The cover closes a cryocooler's motor housing and carries its connections. Measure outwards from the barrel's end face; positions are (across, up) from the motor's axis.

- Barrel: 96 mm bore, 102 mm outside. The motor ends 7 mm inside it and needs 20 mm behind it for wires and an M4 earth screw.
- Eight M5 tie bolts reach 15.5 mm past the barrel at (±49.5, ±31.5) and (±31.5, ±49.5) mm. Each pulls 2.35 kN.
- Four M6 screws on an 88 mm square hold the housing's far end. A key reaches all from this side; the upper two, with 10 mm heads, also enter here.
- Outside: connector M12×1 at (0, 27), relief valve M8×1 at (25, 0), return line M16×1.5 at (0, −32), each on an O-ring of 1.5 mm cord.

Inside is helium at 26 bar, factor 1.5 on yield; outside is room air. Weight matters. 400 a year.

This is an end wall under pressure that must also take eight bolts and three ports. It is turned from 6061-T6 for the spigot and boss, then milled and drilled.

The plate is 112 mm square and 24 mm thick, so the tie bolts engage over 15.5 mm, three diameters, in the soft alloy. An 89 mm recess reaches 13 mm into the plate and makes the room for wires. A 92 mm boss adds 3 mm outside, which leaves a 14 mm wall. Treated as a plate resting on the ties, it sees 1.24 × 2.6 × 58.7² / 14² = 57 MPa. Holes take about a third of the width on their line, so nearer 90 MPa, against about 240 MPa yield.

The 7 mm spigot has an O-ring groove. Port seats are 1.15 mm deep and squeeze their rings by 23%. The earth thread is blind, with about 3 mm of wall behind it. Corner holes of 11 mm pass the key and the upper screws' heads. One side has a small pad with two M4 threads.

The model, in CadQuery:

```python
"""End cover."""

import cadquery as cq
from math import radians, tan

EDGE_BREAK = 0.4  # on cut edges that a hand meets
SQUARE, CORNER = 112, 6.5
HALF = SQUARE / 2
SPIGOT_L = 7
SPIGOT_PLAY = 0.08
GLAND_W = 2.7
GLAND_DEPTH = 1.5
GLAND_LAND = 2
COVER_T = 24
BOSS_D = 92
BOSS_H = 3
BARREL_BORE = 96
CORNER_PITCH, KEY_HOLE_D, TIE_FAR, TIE_NEAR = 88, 11, 49.5, 31.5
TIE_D = 5
PAD_W, PAD_L, PAD_H, PAD_UP, PAD_PITCH, PAD_HOLE_X, PAD_THREAD = 10, 33, 2, 15, 22, 4.5, 5
WIRE_ROOM = 13
EARTH_AT = (0, -12)
EARTH_THREAD = 8
POWER_PORT, RELIEF_PORT, RETURN_PORT = ((0, 27), 12, 1), ((25, 0), 8, 1), ((0, -32), 16, 1.5)
PORTS, PORT_SEAT_W, PORT_SEAT = (POWER_PORT, RELIEF_PORT, RETURN_PORT), 2, 1.15
MOTOR_ROOM_D = 89
PITCH = {3: 0.5, 4: 0.7, 5: 0.8, 6: 1}
TIES = [(s * a, t * b) for s in (-1, 1) for t in (-1, 1) for a, b in ((TIE_FAR, TIE_NEAR), (TIE_NEAR, TIE_FAR))]


def disc(d, z0, z1):
    return cq.Workplane("XY", origin=(0, 0, z0)).circle(d / 2).extrude(z1 - z0)


def drilled(d, depth, point=140):
    """A blind hole down from z = 0, with the drill's point."""
    tip = -depth - d / 2 / tan(radians(point / 2))
    return (
        cq.Workplane("XZ")
        .polyline([(0, 0), (d / 2, 0), (d / 2, -depth), (0, tip)])
        .close()
        .revolve(360, (0, 0, 0), (0, 1, 0))
    )


def tapped(d, depth):
    return drilled(d - PITCH[d], depth + 3 * PITCH[d]).union(disc(d, -depth, 0))


def deburred(d, z):
    """Breaks the edge of a hole that goes down from z."""
    cone = cq.Solid.makeCone(d / 2, d / 2 + EDGE_BREAK, EDGE_BREAK, pnt=cq.Vector(0, 0, z - EDGE_BREAK))
    return cq.Workplane(obj=cone)


top = COVER_T + BOSS_H

# two-hole pad
pad = (
    cq.Workplane("XY")
    .box(PAD_H, PAD_L, PAD_W, centered=(True, True, False))
    .translate((-HALF - PAD_H / 2, PAD_UP, 0))
)
plate = (
    cq.Workplane("XY")
    .rect(SQUARE, SQUARE)
    .extrude(COVER_T)
    .edges("|Z")
    .chamfer(CORNER)
    .union(pad)
    .edges("<Z or >Z or <X")
    .chamfer(EDGE_BREAK)
)

# a long key reaches the housing's screws through these
plate = (
    plate.faces(">Z")
    .workplane(origin=(0, 0, COVER_T))
    .rarray(CORNER_PITCH, CORNER_PITCH, 2, 2)
    .hole(KEY_HOLE_D)
)
plate = (
    plate.faces(">Z")
    .workplane(origin=(0, 0, COVER_T))
    .pushPoints(TIES)
    .hole(TIE_D)
    .faces("<Z or >Z")
    .edges("%CIRCLE")
    .chamfer(EDGE_BREAK)
)

boss = disc(BOSS_D, COVER_T, top).faces(">Z").edges().chamfer(0.5)
gland = (
    cq.Workplane("XY", origin=(0, 0, GLAND_LAND - SPIGOT_L))
    .circle(BARREL_BORE / 2)
    .circle(BARREL_BORE / 2 - GLAND_DEPTH)
    .extrude(GLAND_W)
)
spigot = disc(BARREL_BORE - SPIGOT_PLAY, -SPIGOT_L, 0).faces("<Z").edges().chamfer(0.5).cut(gland)

cover = plate.union(boss).union(spigot).cut(disc(MOTOR_ROOM_D, -SPIGOT_L, WIRE_ROOM))

for place, d, _ in PORTS:
    cover = (
        cover.faces(">Z")
        .workplane(origin=(0, 0, top))
        .pushPoints([place])
        .cboreHole(d, d + 2 * PORT_SEAT_W, PORT_SEAT)
    )

# earth screw
earth = tapped(4, EARTH_THREAD).rotate((0, 0, 0), (1, 0, 0), 180).translate((*EARTH_AT, WIRE_ROOM))
cover = cover.cut(earth)

pad_hole = tapped(4, PAD_THREAD).union(deburred(4, 0)).rotate((0, 0, 0), (0, 1, 0), -90)
for s in (-1, 1):
    cover = cover.cut(pad_hole.translate((-HALF - PAD_H, PAD_UP + s * PAD_PITCH / 2, PAD_HOLE_X)))

result = cover
```
